The truck stands on three wheels: a drive wheel on the centre line, 205 mm from the rear datum, and two load wheels 583 mm either side, 1,600 mm from that datum. If it leans, something must reach the floor before it goes over. Design that foot, one for each side, 400 a year.

It sits under the steel base plate, whose underside is 55 mm above the floor, centred 570 mm from the centre line and 240 mm from the rear datum. The plate ends at 621 mm. In normal driving keep at least 25 mm of air under the foot. It should touch before the truck has leaned 4 degrees. When it does, it may take over the drive wheel's whole load, 23 kN, and may be dragged along concrete.

The truck leans about the line from the drive wheel to a load wheel. The foot's middle is 512 mm from that line, so 4 degrees allow a gap of 36 mm at most, and driving asks for 25. I make the foot 25 mm high, which leaves 30 mm and touches at about 3 degrees.

A plain disc turned from S355 bar does the job, welded to the plate. It is 90 mm across, so its outer edge comes to 615 mm and stays under the plate, with 6 mm left for the weld.

The lower edge has a 4 mm chamfer, so that it slides over joints in the floor instead of digging in. The flat that remains is 82 mm across. The truck leans about 3 degrees when the foot lands, so the flat's outer rim takes the 23 kN, not the whole flat. At 30 MPa, where common floor concrete crushes, that asks for 770 mm²: a crescent 17 mm wide, which the rim gets by sinking about 1 mm into the floor. The foot holds the truck, but it marks the concrete, and scores it when it is dragged. The foot is solid: there is no cavity to fill with dirt, and wear costs nothing but height.

CAD program (CadQuery, mm):

```python
"""Stability pad. The origin is the middle of its lower face, which looks at the floor; z points up to the base plate."""

import cadquery as cq

PAD_D = 90
PAD_H = 25

result = (
    cq.Workplane("XY")
    .circle(PAD_D / 2)
    .extrude(PAD_H)
    .faces("<Z")
    .chamfer(4)
)
```
